This is the horizontal backbone plate of a 19 kg underwater inspection vehicle. Datum: its middle, x aft, y starboard.

- Foam float, lying flat on the plate. Half outline (-180,70) (-276,236) (-155,230) (-148,265) (232,256) (254,242) (254,203) (178,82); corner radii 150, 10, 8, 8, 20, 12, 25, 150.
- Bolts from above into the plate: M5 at (-212,±197) (-167,±111) (167,±111) (223,±226) (-61,±81) (4,±250); M4 at (-126,±10).
- Hung below by M5: angles (±190,±199), saddles (±35,±55), tether bracket (132,±36) (160,±36).
- Held from below: cross rib, M5 at (4,0) (4,±85), with the heads sunk in a lifting bar that lies under the plate, 30 along x, 200 along y and 6 thick; beacon post, M4 at (-61,±9).
- Side plates 10 thick, inner faces y = ±217, with tenons 40 long and 10 high at x = ±40.
- Water passages, 104 across, at (±116,±165).

Hoisting pulls the rib up with 400 N; the tether pulls its bracket aft with 600 N. Sea water. 25 a year.

The plate lives in sea water and is full of holes, so I rout it from HDPE sheet, which neither corrodes nor needs a coating. It is 10 mm thick, so the tenons end flush under the float.

The outline follows the float, 3 mm inside it. Since the float lies flat on top, the angle, saddle and bracket bolts are countersunk there. The float's bolts go into threaded inserts, in 6 mm holes for M5 and 5 mm for M4, because threads cut in HDPE would strip. Only the beacon's two countersinks are underneath, and follow in a jig.

The mortises are 40.5 × 10.5 mm. A round cutter can't leave square corners, so each corner has a 3.5 mm radius relief.

A 44 × 150 mm window lies at x = 88. Hoisting is worst beside it: 200 N at the angles × 102 mm, on 188 mm of remaining width, gives about 7 MPa, roughly a third of what HDPE bears.

CAD program (CadQuery, mm):

```python
"""Deck."""

import cadquery as cq

SIDES = (1, -1)  # starboard, port
CLEAR = {2: 2.4, 2.5: 2.9, 3: 3.4, 4: 4.5, 5: 5.5, 6: 6.6, 8: 9}
SUNK_HEAD = 2.24  # ISO 10642: head across, in screw diameters
INSERT_WALL = 0.5
FLOAT_OUTLINE = [(-180, 70, 150), (-276, 236, 10), (-155, 230, 8), (-148, 265, 8), (232, 256, 20), (254, 242, 12), (254, 203, 25), (178, 82, 150)]
WELL_X, WELL_Y = 116, 165
WELL_THROAT = 104
WELLS = [(x * WELL_X, y * WELL_Y) for x in (-1, 1) for y in SIDES]
ROW_X = -61
ROW_Y = 81
RIB_X = 4
HORN_BOLTS = [(x, s * y) for x, y in ((-212, 197), (-167, 111), (167, 111), (223, 226)) for s in SIDES]
ROW_BOLTS = [(ROW_X, s * ROW_Y) for s in SIDES]
SIDE_BOLTS = [(RIB_X, s * 250) for s in SIDES]
SHORT_SCREWS = [(-126, s * 10) for s in SIDES]
RIB_SCREWS = [(RIB_X, y) for y in (-85, 0, 85)]
BOSS_SCREWS = [(0, s * 9) for s in SIDES]
PLATE = 10
DECK_INSET = 3
DECK_WINDOW = (88, 0, 44, 150, 15)  # x, y, long, wide, corner
PAD_HIGH = 52
SIDE_Y = WELL_Y + PAD_HIGH
TENON_X, TENON_LONG, TENON_PLAY, RELIEF_R = 40, 40, 0.25, 3.5
ANGLE_HOLE = 18
DECK_ANGLE_X = 190
ANCHOR_BOLTS = [(x, s * 36) for x in (132, 160) for s in SIDES]
SADDLE_X = 35
SADDLE_SCREW_Y = 55


def rounded(corners):
    """A polygon whose corners (x, y, radius) are rounded."""
    wire = cq.Wire.makePolygon([cq.Vector(x, y, 0) for x, y, _ in corners], close=True)
    for x, y, radius in corners:
        if radius:
            corner = min(wire.Vertices(), key=lambda v: (v.Center() - cq.Vector(x, y, 0)).Length)
            wire = wire.fillet2D(radius, [corner])
    return wire


def both_sides(half):
    """A whole outline from its starboard half, anticlockwise."""
    return [(x, -y, r) for x, y, r in half if y] + half[::-1]


def grid(centre, pitch):
    return [(centre[0] + i * pitch[0] / 2, centre[1] + j * pitch[1] / 2) for i in (-1, 1) for j in SIDES]


DECK_ANGLE_BOLTS = grid((0, 0), (2 * DECK_ANGLE_X, 2 * (SIDE_Y - ANGLE_HOLE)))
SADDLE_SCREWS = grid((0, 0), (2 * SADDLE_X, 2 * SADDLE_SCREW_Y))
SOCKET_SCREWS = [(ROW_X + x, y) for x, y in BOSS_SCREWS]
MORTISES = grid((0, 0), (2 * TENON_X, 2 * SIDE_Y + PLATE))
FLOAT_BOLTS = HORN_BOLTS + ROW_BOLTS + SIDE_BOLTS


def mortise():
    """A tenon's slot, with a round relief at each corner."""
    x, y = TENON_LONG / 2 + TENON_PLAY, PLATE / 2 + TENON_PLAY
    r = RELIEF_R
    return (
        cq.Workplane("XY")
        .moveTo(-x, -y)
        .threePointArc((-x + r, -y - r), (-x + 2 * r, -y))
        .lineTo(x - 2 * r, -y)
        .threePointArc((x - r, -y - r), (x, -y))
        .lineTo(x, y)
        .threePointArc((x - r, y + r), (x - 2 * r, y))
        .lineTo(-x + 2 * r, y)
        .threePointArc((-x + r, y + r), (-x, y))
        .close()
        .extrude(PLATE)
    )


window_x, window_y, window_long, window_wide, window_corner = DECK_WINDOW
window = (
    cq.Workplane("XY", origin=(window_x, window_y, 0))
    .box(window_long, window_wide, PLATE, centered=(True, True, False))
    .edges("|Z")
    .fillet(window_corner)
)

deck = (
    cq.Workplane("XY")
    .add(rounded(both_sides(FLOAT_OUTLINE)))
    .toPending()
    .offset2D(-DECK_INSET)
    .extrude(PLATE)
    .cut(window)
)
for x, y in MORTISES:
    deck = deck.cut(mortise().translate((x, y, 0)))

result = (
    deck.faces(">Z")
    .workplane(origin=(0, 0, 0))
    .pushPoints(WELLS)
    .hole(WELL_THROAT)
    .pushPoints(FLOAT_BOLTS)
    .hole(5 + 2 * INSERT_WALL)
    .pushPoints(SHORT_SCREWS)
    .hole(4 + 2 * INSERT_WALL)
    .pushPoints(DECK_ANGLE_BOLTS + SADDLE_SCREWS + ANCHOR_BOLTS)
    .cskHole(CLEAR[5], SUNK_HEAD * 5, 90)
    .pushPoints(RIB_SCREWS)
    .hole(CLEAR[5])
    .faces("<Z")
    .workplane(origin=(0, 0, 0))
    .pushPoints(SOCKET_SCREWS)
    .cskHole(CLEAR[4], SUNK_HEAD * 4, 90)
)
```
